Between a transformer coil and each outer leg of its earthed core, an insulating screen is needed, 20,000 a year in all. From the coil's axis, the wrapped coil reaches 41.1 mm, the bobbin's flanges 49 mm and the leg's face stands at 50 mm. The flanges' outer faces are 74 mm apart in a 75 mm high window, and the core is 90 mm deep. Beyond the core's depth, a rail crosses the upper flange and leaves a 1 mm high gap only from 43 mm outwards. The coil, with the screens on it, is lowered into the core, then varnished; it runs at up to 120 °C.

The gap at the flange's edge is only 1 mm, and at the yokes 1 mm is shared by two ends. That calls for a sheet, so I use 0.3 mm aramid paper, which stands the heat and soaks up varnish. It is cut on a steel-rule die and folded over a hot form.

Lips 5.5 mm wide fold over both flanges and hold the liner while the coil is lowered in. They end 43.6 mm from the axis, inside the gap under the rail. The folds reach 49.9 mm, just short of the leg.

Between the folds the sheet bows about 3 mm towards the coil, so it doesn't scrape along the leg, and still clears the coil by 5 mm. At 110 mm long it stands 10 mm past the core at each end, which lengthens the path round its edge.

CAD program (build123d, mm):

```python
"""Window liner. A bowed sheet whose lips fold over both flanges.

Origin at mid-height, in line with the folds' centres, 49.1 mm from the coil's axis; the coil lies towards -X, and Z runs along its axis.
"""

from build123d import *

LINER_T, LINER_R, LINER_L, LINER_LIP, LINER_BOW, LINER_FLAT = 0.3, 0.5, 110, 5.5, 10, 2
BOBBIN_H = 74

radius = LINER_R + LINER_T / 2
with BuildPart() as liner:
    with BuildSketch(Plane.XZ):
        with BuildLine():
            lip = PolarLine((-LINER_LIP, (BOBBIN_H + LINER_T) / 2), LINER_LIP, 0)
            fold = JernArc(lip @ 1, lip % 1, radius, -90 - LINER_BOW)
            flat = PolarLine(fold @ 1, LINER_FLAT, -90 - LINER_BOW)
            mirror(about=Plane.XZ)
            TangentArc(flat @ 1, ((flat @ 1).X, -(flat @ 1).Y), tangent=flat % 1)
        trace(line_width=LINER_T)
    extrude(amount=LINER_L / 2, both=True)

result = liner.part
```
